- Air cylinder that raises and lowers a panel-locating pin on a gripper.
- Datum: pin axis, z = 0 at the top face.
- Above: a 68 mm square body with a spigot for a 40 mm bore, 3 mm long, a face gasket, M5 threads at (±26, ±26), and an air channel that ends at (26, 0).
- Inside: a 20 mm long piston with cup seals that stand 0.45 mm proud; stroke 40 mm, starting under the spigot.
- Below: two M5 elbows for 6 mm hose.
- Two switches sense the piston's magnet, 25 mm from the axis, at z = −13 and −53. Each has a tongue 3.8 mm wide and 4 mm deep, and an M4 screw 8 mm to its side.
- Nothing may stand out past the body's sides toward +y and −x, where mounting plates lie.
- 6 bar, dusty air; 24 a year.

At 24 a year a tube with a separate end cap gains nothing. One block of 6061-T6, 68 × 68 × 69 mm, is milled with a blind bore, which saves a joint and a seal.

The bore is 63 mm deep: 3 for the spigot, 20 for the piston, 40 for the stroke. That leaves a 6 mm floor, which both M5 ports go through. One feeds the bore directly. The other opens into a 5.5 mm duct beside the bore, which brings air to the rod side.

For the seals, the bore is polished, hard anodised and polished again. Its mouth has a lead-in 0.7 mm wide and 1.5 mm deep, wider than the seals stand proud. The spigot centres on the bore below it.

The back is cut down to 27 mm from the axis, with two grooves for the switch tongues. About 3 mm of wall remains under the grooves, and 2.2 mm at the ends of the tap drills for the switches' M4 screws: 0.6 × 20 / 2.2 = 5.5 MPa, which is little for 6061-T6. Four long M5 screws in counterbores hold the cylinder to the body.

The model, in FreeCAD:

```python
"""Pin cylinder. Its bore is polished to Ra 0.4, before hard anodising and after."""

import FreeCAD as App
import Part
from FreeCAD import Vector

Y = Vector(0, 1, 0)
Z = Vector(0, 0, 1)
THREAD_PITCH = {4: 0.7, 5: 0.8, 6: 1, 8: 1.25, 10: 1.5, 12: 1.5, 16: 1.5}
CLEAR = {4: 4.5, 5: 5.5, 6: 6.6, 8: 9, 10: 11, 12: 12.5}
COUNTERBORE = {4: 8, 5: 10, 6: 11, 8: 15, 10: 18, 12: 23}
PISTON = 20
SEAL_LEAD_IN = (0.7, 2)  # width and depth; only the width is used here, and it is more than the cup seals stand proud
CYLINDERS = {
    "40": dict(bore=(40, 40)),
}
PIN_UNIT = 68
PIN_CYLINDER = 69
PIN_STROKE = 40
PIN_SPIGOT = 3
PIN_LEAD_IN = (SEAL_LEAD_IN[0], PIN_SPIGOT / 2)  # 25 degrees for the cup seals; the body's spigot is centred below it
PIN_TIE = 26
PIN_TIE_SUNK = 8
PIN_FEED = -12
PIN_TRANSFER = 26
PIN_DUCT = 5.5
SWITCH_GROOVE = 17  # two plain grooves in the front, which hold no switch; the switches lie in the back, at SWITCH_X
SWITCH_EAR = 8
SWITCHES = [(-1, -PIN_SPIGOT - PISTON / 2), (1, -PIN_SPIGOT - PISTON / 2 - PIN_STROKE)]
SWITCH_BED = 27
SWITCH_BED_HALF = 19
SWITCH_X = 5


def box(a0, a1, b0, b1):
    return Part.makeBox(a1 - a0, b1 - b0, PIN_CYLINDER, Vector(a0, b0, -PIN_CYLINDER))


def drilled(mouths, way, d, depth):
    return [Part.makeCylinder(d / 2, depth, Vector(*m), way) for m in mouths]


def tapped(mouths, way, size, depth, blind=True):
    holes = drilled(mouths, way, size, depth)
    if blind:
        holes += drilled(mouths, way, round(size - THREAD_PITCH[size] + 0.01, 1), depth + 2.5 * THREAD_PITCH[size])
    return holes


def counterbored(mouths, way, size, depth, sunk):
    return drilled(mouths, way, CLEAR[size], depth) + drilled(mouths, way, COUNTERBORE[size], sunk)


PIN_TIES = [(a * PIN_TIE, b * PIN_TIE) for a in (-1, 1) for b in (-1, 1)]

half, depth = PIN_UNIT / 2, PIN_SPIGOT + PISTON + PIN_STROKE
cylinder = box(-half, half, -half, half)
cylinder = cylinder.makeFillet(2, [e for e in cylinder.Edges if e.BoundBox.ZLength > PIN_CYLINDER / 2])

radius = CYLINDERS["40"]["bore"][0] / 2
width, lead = PIN_LEAD_IN
cylinder = cylinder.cut(Part.makeCylinder(radius, depth, Vector(0, 0, -depth)))
cylinder = cylinder.cut(Part.makeCone(radius, radius + width, lead, Vector(0, 0, -lead)))

cuts = drilled([(PIN_TRANSFER, 0, 0)], -Z, PIN_DUCT, depth)  # air to the rod side
cuts += tapped([(x, 0, -PIN_CYLINDER) for x in (PIN_FEED, PIN_TRANSFER)], Z, 5, PIN_CYLINDER - depth, blind=False)  # M5 ports
cuts += counterbored([(x, y, -PIN_CYLINDER) for x, y in PIN_TIES], Z, 5, PIN_CYLINDER, PIN_TIE_SUNK)
cuts.append(box(-SWITCH_BED_HALF, SWITCH_BED_HALF, SWITCH_BED, half))
for side in (-1, 1):
    cuts.append(box(side * SWITCH_GROOVE - 2, side * SWITCH_GROOVE + 2, -half, 5 - half))
    cuts.append(box(side * SWITCH_X - 2, side * SWITCH_X + 2, SWITCH_BED - 4.2, SWITCH_BED))
cuts += tapped([(side * (SWITCH_X + SWITCH_EAR), SWITCH_BED, z) for side, z in SWITCHES], -Y, 4, 6.2)

for tool in cuts:
    cylinder = cylinder.cut(tool)

result = cylinder.removeSplitter()
Part.show(result)
```
